- Fixed half of a V-tail on a survey drone; the same piece has to serve left and right.
- Datum: x forward, distances out from the fuselage's centreline along the panel.
- Root at 47 mm, against a fairing with a symmetrical 9% section, x −355 to −491.
- Two 4 mm carbon tubes with a 2.5 mm bore come out of the fuselage, to be glued in: at x −427 out to 174 mm, at x −385 out to 89 mm.
- Ruddervator behind it, out to 173 mm, ±20°. Hinge line from x −456 at the root to −442 at 174 mm; trailing edge there at x −481.
- Two hinge leaves, 25 x 20 x 0.4 mm, centred at about 69 and 136 mm, each half crossed by a 2 x 4 mm pin.
- Area with ruddervator: at least 130 cm².
- Air load 5 N, 65 mm outside the root.
- Two per drone: 200 a year.

One piece for both sides means a symmetrical section, turned over for the other side. The outline tapers from 136 mm at the root to 69 mm at 174 mm and ends in a rounded tip at 203 mm, about 145 cm² in all.

The load gives 5 N x 65 mm = 325 N·mm at the root. Even the long tube alone would carry that at 61 MPa, so the panel can be a light shell: PA12, sintered standing on its root, with 0.8 mm skins.

Each tube has a 4.3 mm bore with 1.05 mm of wall, on a web between the skins. The bores run 2.5 mm past the tubes, so the root seats first. Cross holes of 4 mm let powder and air out. Where powder could not be reached, behind the long tube near the outer end, the panel is solid, and so is the tip.

The leaves sit in 0.7 mm slots for epoxy, and their pins in 5 mm posts from skin to skin.

The model, in CadQuery:

```python
"""Tail panel."""

import math
import cadquery as cq

SKIN = 0.8
WEB = 0.8
RIB = 1.2
FIT, LEAD_IN = 0.3, 0.4  # play of a printed bore or pocket; chamfer at its mouth
END_ROOM, POWDER_HOLE = 2.5, 4  # a blind bore is this much deeper than its tube goes; escape holes for powder, air and glue
STATIONS = [0, 1.1, 4, 11, 21.5, 34, 48, 63, 82, 100]
NACA9 = ((0, 1.3, 2.4, 3.6, 4.4, 4.5, 4.1, 3.3, 1.8, 0), (0, -1.3, -2.4, -3.6, -4.4, -4.5, -4.1, -3.3, -1.8, 0))
EDGE = 1.0  # trailing edges are blunt
TAIL_ROOT = 47
TAIL_OUTER = 174
RUDDER_ROOT = 39
RUDDER_X = -457
TAIL_PLAN = [(TAIL_ROOT, -355, -491), (TAIL_OUTER, -412, -481)]
TAIL_TIP = [TAIL_PLAN[1], (182, -418, -480), (190, -426, -479), (197, -437, -477), (201, -447, -475), (203, -456, -469)]
TAIL_TUBES, TAIL_TUBE, TAIL_TUBE_START = {-427: 170, -385: 85}, (4, 2.5), 4  # x: length
HINGE_GAP = 1.0
LEAF = (25, 0.4, 20)  # chord, thickness, span
RUDDER_LEAVES = (30, 98)
LEAF_PIN, PIN_PITCH, PIN_POST = (2, 4), 14, 5  # an ISO 2338 pin crosses each half of a leaf, in a post from skin to skin
RUDDER_HINGE = cq.Plane(cq.Location((RUDDER_X, 0, RUDDER_ROOT), (0, 1, 0), 6.5))


def block(xs, ys, zs, plane="XY"):
    centre = tuple((a + b) / 2 for a, b in (xs, ys, zs))
    return cq.Workplane(plane).pushPoints([centre]).box(*(abs(b - a) for a, b in (xs, ys, zs)))


def about(size, centre=0):
    return centre - size / 2, centre + size / 2


def glide(xs, ys, x):
    """A smooth curve through the points of a table."""
    rates = [(b - a) / (q - p) for a, b, p, q in zip(ys, ys[1:], xs, xs[1:])]
    slopes = [rates[0], *((p * (c - b) + q * (b - a)) / (c - a) for p, q, a, b, c in zip(rates, rates[1:], xs, xs[1:], xs[2:])), rates[-1]]
    k = min(max(sum(a <= x for a in xs) - 1, 0), len(xs) - 2)
    h = xs[k + 1] - xs[k]
    t = (x - xs[k]) / h
    return (1 - t) ** 2 * ((1 + 2 * t) * ys[k] + t * h * slopes[k]) + t * t * ((3 - 2 * t) * ys[k + 1] + (t - 1) * h * slopes[k + 1])


def inward(curve, x, wall, step=0.01):
    return curve(x) - wall * math.hypot(1, (curve(x + step) - curve(x)) / step)


def edges_at(plan, span):
    (s0, *inner), (s1, *outer) = plan
    return [a + (b - a) * (span - s0) / (s1 - s0) for a, b in zip(inner, outer)]


def aerofoil(foil, lead, trail, wall=0):
    """Points from the upper trailing edge round the nose to the lower one; with a wall, those of the room inside."""
    chord, roots = lead - trail, [math.sqrt(u / 100) for u in STATIONS]
    upper, lower = [lambda d, ys=ys, s=s: glide(roots, ys, math.sqrt(d / chord)) * chord / 100 + s * EDGE / 2 * d / chord for ys, s in zip(foil, (1, -1))]
    first, last = 2 * wall, chord
    while wall and upper(last) - lower(last) < 2 * wall + EDGE:
        last -= 0.05
    back = [first + (last - first) * (1 - math.cos(math.radians(12 * k))) / (1 - math.cos(math.radians(144))) for k in range(13)]
    top = [(lead - d, inward(upper, d, wall)) for d in back]
    low = [(lead - d, inward(lower, d, -wall)) for d in back]
    return top[:0:-1] + [(top[0][0], (top[0][1] + low[0][1]) / 2)] + low[1:]


def ring(points, span):
    points = [cq.Vector(x, y, span) for x, y in points]
    curve = cq.Edge.makeSpline(points, parameters=list(range(len(points))))
    return cq.Wire.assembleEdges([curve, cq.Edge.makeLine(points[-1], points[0])])


def section(foil, plan, span, wall=0):
    return ring(aerofoil(foil, *edges_at(plan, span), wall), span)


def panel(foil, plan, start, end, wall=0):
    return cq.Solid.makeLoft([section(foil, plan, span, wall) for span in (start, end)], True)


def tip(foil, rows):
    """A wing or tail tip; a ring close to the seam keeps the skin fair there."""
    rings = []
    for k in (0, 0.5, *range(1, 2 * len(rows) - 1)):
        span, lead, trail = [glide(range(len(rows)), column, k / 2) for column in zip(*rows)]
        rings.append(ring(aerofoil(foil, lead, trail), span))
    return cq.Solid.makeLoft(rings)


def behind(hinge, distance):
    """All that lies further than this behind a hinge line."""
    return block((-90, -distance), (-25, 25), (-20, 320), hinge)


def between(start, end):
    return block((-520, 10), (-40, 40), (start, end))


def surface_gap(hinge, start, end, wall=0):
    """The cut-out for a control surface; with a wall."""
    return behind(hinge, -HINGE_GAP / 2 - wall).intersect(between(start - wall, end + wall))


def leaves(hinge, spans):
    """Slots for the hinge leaves and their epoxy: flared at the mouth, and open at the back, so that a blade pushes the powder through."""
    chord, thick, span = LEAF
    end, half, mouth = chord / 2 + 1, (thick + FIT) / 2, HINGE_GAP / 2 + LEAD_IN
    slots = []
    for z in spans:
        middle = cq.Workplane(hinge).workplane(offset=z)
        slot = middle.rect(2 * end, 2 * half).extrude(span / 2 + FIT, both=True)
        flare = middle.polygon(4, 2 * (mouth + half)).extrude(span / 2 + FIT, both=True)
        slots.append(slot.union(flare))
    return slots


def pins(hinge, spans, d, start, length):
    """Cylinders across the hinge plane, where the pins of the leaves go."""
    across = cq.Plane(hinge.origin, hinge.xDir, hinge.yDir)
    places = [(x, -z) for z in spans for x in about(PIN_PITCH)]
    return cq.Workplane(across).workplane(offset=start).pushPoints(places).circle(d / 2).extrude(length)


def pin_holes(hinge, spans):
    """Blind, from one skin through the slot; the epoxy that wells up in them shows that the slot is full."""
    return pins(hinge, spans, LEAF_PIN[0] + FIT, -LEAF_PIN[1] / 2, 12)


def leaf_pads(hinge, spans, wall):
    pads = [block(about(LEAF[0] + FIT), about(LEAF[1] + FIT + 2 * wall), about(LEAF[2] + 2 * FIT + 2 * wall, z), hinge) for z in spans]
    return pads + [pins(hinge, spans, PIN_POST, -12, 24)]


def web(x, start, end, thick=WEB + 0.1):
    """A straight web from the lower skin to the upper."""
    return block(about(thick, x), about(45), (start, end))


def mouth(x, d, span):
    """Lead-in of a bore in a panel's inner end."""
    return cq.Solid.makeCone(d / 2 + LEAD_IN, d / 2 - 0.1, LEAD_IN + 0.1, cq.Vector(x, 0, span), cq.Vector(0, 0, 1))


def bore(x, d, start, end):
    return cq.Workplane("XY", origin=(x, 0, start)).circle(d / 2).extrude(end - start)


def escapes(x, d, spans):
    """Across the sleeve of a tube of that diameter, into the cells on both sides."""
    half = d / 2 + RIB + 0.6
    return cq.Workplane("YZ", origin=(x - half, 0, 0)).pushPoints([(0, span) for span in spans]).circle(POWDER_HOLE / 2).extrude(2 * half)


tail = cq.Workplane(obj=panel(NACA9, TAIL_PLAN, TAIL_ROOT, TAIL_OUTER)).union(tip(NACA9, TAIL_TIP))

# cells
cells = cq.Workplane(obj=panel(NACA9, TAIL_PLAN, TAIL_ROOT - 1, TAIL_OUTER - 1, SKIN))
for x, length in TAIL_TUBES.items():
    end = TAIL_TUBE_START + length + END_ROOM + RIB
    cells = cells.cut(web(x, RUDDER_ROOT, end)).cut(bore(x, TAIL_TUBE[0] + 2 * RIB, RUDDER_ROOT, end))
cells = cells.cut(surface_gap(RUDDER_HINGE, RUDDER_ROOT, TAIL_OUTER, RIB))
for pad in leaf_pads(RUDDER_HINGE, RUDDER_LEAVES, SKIN):
    cells = cells.cut(pad)
cells = cells.cut(block((TAIL_PLAN[0][2], min(TAIL_TUBES)), (-9, 9), (RUDDER_ROOT + RUDDER_LEAVES[-1] + LEAF[2] / 2 - 1, TAIL_OUTER)))  # solid where powder would stay
tail = tail.cut(cells)

tail = tail.cut(surface_gap(RUDDER_HINGE, RUDDER_ROOT, TAIL_OUTER - 0.2))
for slot in leaves(RUDDER_HINGE, RUDDER_LEAVES):
    tail = tail.cut(slot)
for x, length in TAIL_TUBES.items():
    end = TAIL_TUBE_START + length
    tail = tail.cut(bore(x, TAIL_TUBE[0] + FIT, RUDDER_ROOT, end + END_ROOM))
    tail = tail.cut(escapes(x, TAIL_TUBE[0], range(min(end, TAIL_OUTER - POWDER_HOLE), TAIL_ROOT + 20, -55)))  # from the blind end down
    tail = tail.cut(mouth(x, TAIL_TUBE[0] + FIT, TAIL_ROOT))
tail = tail.cut(pin_holes(RUDDER_HINGE, RUDDER_LEAVES))

result = tail
```
